- Closed top of a steel garden bell. 24 a year, so no press tools.
- Datum: the lower edge. It is butt-welded there to a tube skirt, 177.8 mm outside with a 4 mm wall; the outsides must be flush, as the seam is dressed smooth.
- On top, in the middle, stands a hanging link with a foot of 30 by 12 mm, welded on. It can cover a hole of up to 10 mm.
- Underneath, a staple of 6.35 mm wire is welded on, with legs 20 mm apart on centres. It needs a flat place.
- The top is 96 mm above the datum.
- Load: 300 N pull at the link. Rain must run off.

Spinning needs only a former, so it suits 24 a year. The dome is 3.42 mm mild steel sheet, spun and trimmed. An 8 mm hole centres the blank on the machine, and the link's foot closes it later.

Spinning wants a shape that opens steadily, with no undercut. From the middle outward there is a flat 29 mm across, which seats the link above and the staple below. Then comes a slope of 33 degrees that sheds rain, and a wide shoulder of 85 mm radius.

The last 4.5 mm run straight down at 177.8 mm outside, so the edge meets the skirt squarely and flush. The dome's wall is 0.6 mm thinner than the skirt's, and that small step lies inside, out of sight.

The part in CadQuery (millimetres):

```python
"""Bell dome. Its lower edge, the datum, is at z = skirt_h; z = 0 is the bell's mouth, at the foot of the skirt."""

from math import cos, pi, radians, sin, tan
import cadquery as cq

bell_d, bell_h, skirt_h = 177.8, 286, 190
crown_d, crown_slope, shoulder_r, crown_r = 38, 33, 85, 14.5
dome_wall = 3.42
crown_hole = 8  # centres the blank in spinning; the link covers it


def dome_body(inset):
    """The solid under the dome's profile, from the crown to the skirt, so far inside its skin."""
    slope = radians(crown_slope)
    r, top = bell_d / 2 - inset, bell_h - inset
    flat = crown_d / 2 - inset * tan(slope / 2)
    crown, shoulder = crown_r - inset, shoulder_r - inset

    # centres of the crown and shoulder arcs, as (r, z)
    crown_c = (flat - crown * tan(slope / 2), top - crown)
    corner_z = top - (r - flat) * tan(slope)
    shoulder_c = (r - shoulder, corner_z - shoulder * tan((pi / 2 - slope) / 2))

    def on_arc(centre, radius, angle):
        """The point of an arc at an angle from the vertical."""
        return (centre[0] + radius * sin(angle), centre[1] + radius * cos(angle))

    return (
        cq.Workplane("XZ")
        .moveTo(0, skirt_h)
        .lineTo(0, top)
        .lineTo(*on_arc(crown_c, crown, 0))
        .threePointArc(on_arc(crown_c, crown, slope / 2), on_arc(crown_c, crown, slope))
        .lineTo(*on_arc(shoulder_c, shoulder, slope))
        .threePointArc(
            on_arc(shoulder_c, shoulder, (slope + pi / 2) / 2),
            on_arc(shoulder_c, shoulder, pi / 2),
        )
        .lineTo(r, skirt_h)
        .close()
        .revolve(360, (0, 0, 0), (0, 1, 0))
    )


skin, inside = dome_body(0), dome_body(dome_wall)
dome = skin.cut(inside).faces(">Z").workplane(origin=(0, 0, bell_h)).hole(crown_hole)

result = dome
```
